Wanted: the first gear on a tiny motor in a cat toy. Its shaft is 1 mm knurled steel and sticks out 3 mm from the motor's front face, which is the datum. It drives a 36-tooth face gear of module 0.3 at 4:1, whose axis crosses the shaft's at right angles. The face gear's teeth lie between 1.65 and 2.3 mm from the datum. Their tips stand 1.2 mm from the shaft's axis and their roots 1.85 mm, and their flanks will be shaped to suit this gear. For the first 2 mm the housing leaves a round space 4.4 mm wide. The motor turns at 9,000 rpm and stalls at 0.35 mN m. Grease is allowed, glue isn't, and 200,000 are needed yearly.

Four to one against 36 teeth means nine. So few teeth would be undercut at the standard profile, so I shift it by +0.4. The root circle is then 2.13 mm and leaves 0.56 mm round the shaft. The tips reach 1.74 mm from the axis, 0.11 mm short of the face gear's roots.

The pinion is moulded in PA6. The 0.95 mm bore stretches by 5% on the knurl, and PA6 is tough enough for that.

A plain hub, 3.6 mm wide and 1.2 mm long, sits toward the motor and adds grip where the wall can be thick. It stays outside the face gear's rim and 0.2 mm off the motor.

The teeth are 1.6 mm long. Pressed on until its end is flush with the shaft's, the pinion covers the face gear's band with 0.25 mm to spare on one side and 0.7 on the other. The lead-in is at the hub, where the shaft enters.

CAD program (build123d, mm):

```python
"""Motor pinion. The origin is on the shaft's axis where hub and teeth meet, 1.4 mm in front of the motor's front face; +z points to the motor."""

import math
from build123d import *

DRAFT = 1
CROWN_MODULE = 0.3
PRESSURE_ANGLE = 20
SHIFT = 0.4
ADDENDUM, LONGEST_TIP, ROOT_GAP, BACKLASH = 1.1, 1.3, 0.25, 0.2  # in modules
MOTOR_TEETH = 9
FACE_W = 1.6
PRESS = 0.05
MOTOR_SHAFT_D = 1
MOTOR_HUB_D, MOTOR_HUB_L = 3.6, 1.2  # the pinion is pressed on flush with the shaft's end
ON_FLOOR = (Align.CENTER, Align.CENTER, Align.MIN)


def post(at, d, z0, z1, draft=DRAFT):
    """A round boss or core pin, d across at its tip z1, that widens toward its root z0."""
    length = abs(z1 - z0)
    plane = Plane((*at, z0), x_dir=(1, 0, 0), z_dir=(0, 0, z1 - z0))
    return Solid.make_cone(d / 2 + length * math.tan(math.radians(draft)), d / 2, length, plane) if draft else Solid.make_cylinder(d / 2, length, plane)


def lead_in(at, d, z, way):
    """The chamfer at the mouth of a bore that runs from z in that direction along the upright."""
    return Solid.make_cone(d / 2 + 0.3, d / 2 - 0.1, 0.4, Plane((*at, z), z_dir=(0, 0, way)))


def half_tooth(teeth, module, shift, radius):
    """Half the angle that an involute tooth spans at that radius."""
    pitch_r, angle = module * teeth / 2, math.radians(PRESSURE_ANGLE)
    involute = lambda a: math.tan(a) - a
    thickness = module * (math.pi / 2 + 2 * shift * math.tan(angle) - BACKLASH / 2)
    return thickness / 2 / pitch_r + involute(angle) - involute(math.acos(min(1, pitch_r * math.cos(angle) / radius)))


def root_and_tip(teeth, module, shift):
    return module * (teeth / 2 - min(ADDENDUM - shift, LONGEST_TIP) - ROOT_GAP), module * (teeth / 2 + min(ADDENDUM + shift, LONGEST_TIP))


def tooth_ring(teeth, flank, z):
    """Teeth at height z, one of them on +x, from their flank: (radius, half angle) from root to tip."""
    (root, foot), tip, step, edges = flank[0], flank[-1][0], 2 * math.pi / teeth, []
    at = lambda r, a: Vector(r * math.cos(a), r * math.sin(a), z)
    for turn in (k * step for k in range(teeth)):
        up, down = ([at(r, turn + side * half) for r, half in flank] for side in (-1, 1))
        edges += [Edge.make_spline(up), Edge.make_three_point_arc(up[-1], at(tip, turn), down[-1]), Edge.make_spline(down[::-1]),
                  Edge.make_three_point_arc(down[0], at(root, turn + step / 2), at(root, turn + step - foot))]
    return Wire(edges)


def involute_flank(teeth, module, shift):
    root, tip = root_and_tip(teeth, module, shift)
    return [(r, half_tooth(teeth, module, shift, r)) for r in (root + (tip - root) * k / 5 for k in range(6))]


def spur_outline(teeth, module, shift, z):
    return Face(tooth_ring(teeth, involute_flank(teeth, module, shift), z))


with BuildPart() as pinion:
    Cylinder(MOTOR_HUB_D / 2, MOTOR_HUB_L, align=ON_FLOOR)
    extrude(spur_outline(MOTOR_TEETH, CROWN_MODULE, SHIFT, 0), amount=FACE_W, dir=(0, 0, -1))
    add([post((0, 0), MOTOR_SHAFT_D - PRESS, MOTOR_HUB_L, -FACE_W, 0), lead_in((0, 0), MOTOR_SHAFT_D - 2 * PRESS, MOTOR_HUB_L, -1)], mode=Mode.SUBTRACT)

result = pinion.part
```
